- Design the middle member of a three-part slide, right-hand side. It runs 254 mm forward on the fixed rail, and the tray runs 254 mm forward on it.
- Datum: x = 0 on the face towards the tray, positive outward; y = 0 at the rack's front; z = 0 at mid-unit; slide shut.
- Bearings have oblong shoulders, 14 × 6.05 mm and 2.9 mm long, between a spacer and a flange. They need about 0.4 mm of end play.
- Tray bearings: (y, z) = (297, 7.5) and (571, −7). Rail bearings: (20, −7.5) and (340, 7.5).
- The fixed rail is 35 mm high and lies between x = 3.4 and 12.
- Room: rack post at x = 18; the rail's front ear, which widens from x = 16.5 to a full height of 43.6 mm, its corners rounded to 5 mm; the rail's rear lugs, which cross the slide from y = 609; unit edges at z = ±22.2.
- Fully out, the front rail bearing pushes up with 210 N. A side push of 125 N acts 497 mm ahead of it.
- Bearing ends must stop the travel.
- 3,000 a year, indoors.

Two things set the shape: four long slots, and a side push of 125 N × 497 mm = 62 N·m.

A shoulder needs 254 + 14 = 268 mm of slot. Two slots on each level fit a 609 mm member, with 29 mm of web between their ends. The slots are 6.35 mm wide, 0.3 mm over the shoulders, and their ends are the stops. A 2.5 mm web leaves the 2.9 mm shoulders their 0.4 mm of end play.

The flanges point outward over the rail. They reach x = 15.5, which leaves 2.5 mm to the post but only 1.4 mm to the rounded corners of the rail's front ear, so they can hardly grow wider. At 43 mm overall height, the channel clears the rail by 1.5 mm above and below and stays inside the unit. Cut through both slots, its section modulus sideways is about 286 mm³, so the push gives 217 MPa before the weight's share. Mild steel yields at 235 MPa, so I use S355.

The blank is laser-cut with all four slots in one set-up, folded twice and zinc-plated. The flange corners are rounded to 3 mm.

The model, in CadQuery:

```python
"""Right centre member. x = 0 is the back of the web; the flanges reach out over the outer member, which is the fixed rail. Riders and washers are the bearings."""

import cadquery as cq

T, BEND_R = 2.5, 2  # sheet and its inside bend radius; the S355 is the cold-forming S355MC
STAGE = 254  # travel of each of the two stages
LEVEL = 7.5  # slots above and below the middle; drawn out, the front washers bear on the band between them
TRAY_RIDERS = [(297, LEVEL), (571, -7)]  # y, z; the rear one stands clear of the bend at the foot of the tray's wall
PARKED = 43  # shut and right out, a tray rider stands so far along y from the nearest outer rider
OUTER_RIDERS = [(TRAY_RIDERS[1][0] - 2 * STAGE - PARKED, -LEVEL), (TRAY_RIDERS[0][0] + PARKED, LEVEL)]
SLOT_W = 6.35
PLAY = 0.3
SHOULDER = (14, SLOT_W - PLAY)  # its flats carry the load, and keep the washer from turning with its screw
CENTRE_Z, CENTRE_FLANGE, CENTRE_R, CENTRE_Y = 21.5, 15.5, 3, (-2, 607)  # right out, 250 N sideways, half on each slide, puts 217 MPa in the flanges before the weight's share
CENTRE_SLOTS = [(y - STAGE / 2, z) for y, z in TRAY_RIDERS] + [(y + STAGE / 2, z) for y, z in OUTER_RIDERS]
CENTRE_SLOT_L = STAGE + SHOULDER[0]  # the slots' ends are the stops

length = CENTRE_Y[1] - CENTRE_Y[0]

hollow = (
    cq.Workplane("XY", origin=(T, CENTRE_Y[0], 0))
    .box(CENTRE_FLANGE, length, 2 * (CENTRE_Z - T), centered=(False, False, True))
    .edges("|Y and <X")
    .fillet(BEND_R)
)
slots = cq.Workplane("YZ").pushPoints(CENTRE_SLOTS).slot2D(CENTRE_SLOT_L, SLOT_W).extrude(T)

member = (
    cq.Workplane("XY", origin=(0, CENTRE_Y[0], 0))
    .box(CENTRE_FLANGE, length, 2 * CENTRE_Z, centered=(False, False, True))
    .edges("|Y and <X")
    .fillet(BEND_R + T)
    .cut(hollow)
    .edges("|Z and >X")
    .fillet(CENTRE_R)
    .cut(slots)
)

result = member
```
